A plastic petrol tank, 300 by 320 mm underneath, hangs over a drone's two-stroke engine and must be kept from its radiant heat. Four M4 studs point down from the tank's straps at ±60 mm lengthwise and ±90 mm across, with 4 mm spacers on them, which leave only 2.5 mm between the spacers' ends and the tank itself. The cylinder heads are 44 mm below the straps, and a moving throttle link near the middle comes within 12 mm of them; mass matters, vibration is constant, and 60 are needed a year.

Radiant heat is best turned back by a bright surface, so the shield is bare 5052 aluminium sheet, unpainted. It carries no load except its own weight, and 0.6 mm is enough if the edges are stiffened.

The sheet is laser cut with four 4.5 mm holes for the studs, and its four edges are bent into rims 9 mm high. The rims must point down: toward the tank only 2.5 mm is free. They stop the thin plate from drumming and lie at the edges, away from the throttle link, which keeps about 7 mm to the flat middle.

It measures 220 × 250 mm. That covers the middle of the tank, over the crankcase and most of the heads, but not its outer margins. The corners are left open, so the four bends need no welding. Air can pass through the gap above the plate and carry heat away.

CAD program (CadQuery, mm):

```python
"""Heat shield, drawn upside down: z = 0 is its face toward the tank, and the rims, which hang down in the drone, point up."""

import math

import cadquery as cq

CLEAR = {3: 3.4, 4: 4.5, 5: 5.5, 6: 6.6, 8: 9}  # clearance holes
SHIELD_L = 220
SHIELD_W = 250
SHIELD_T = 0.6
SHIELD_RIM = 9
SHIELD_Y = 90
BAND_X = 60


def flange(t, r, width, height):
    """A square bend that starts at x = 0 from a sheet on z = 0, and its leg, to an outside height."""
    c = math.sqrt(0.5)
    return (
        cq.Workplane("XZ")
        .moveTo(0, 0)
        .threePointArc(((r + t) * c, (r + t) * (1 - c)), (r + t, r + t))
        .lineTo(r + t, height)
        .lineTo(r, height)
        .lineTo(r, r + t)
        .threePointArc((r * c, r + t - r * c), (0, t))
        .close()
        .extrude(width / 2, both=True)
    )


SHIELD_HOLES = [(x, y) for x in (-BAND_X, BAND_X) for y in (-SHIELD_Y, SHIELD_Y)]
SHIELD_BENDS = [(turn, reach / 2 - 2 * SHIELD_T, width - 8 * SHIELD_T)
                for turn, reach, width in ((0, SHIELD_L, SHIELD_W), (180, SHIELD_L, SHIELD_W), (90, SHIELD_W, SHIELD_L), (270, SHIELD_W, SHIELD_L))]

shield = (
    cq.Workplane("XY")
    .rect(SHIELD_L - 4 * SHIELD_T, SHIELD_W - 4 * SHIELD_T)
    .pushPoints(SHIELD_HOLES)
    .circle(CLEAR[4] / 2)
    .extrude(SHIELD_T)
)
for turn, x, width in SHIELD_BENDS:
    shield = shield.union(
        flange(SHIELD_T, SHIELD_T, width, SHIELD_RIM)
        .translate((x, 0, 0))
        .rotate((0, 0, 0), (0, 0, 1), turn)
    )

result = shield
```
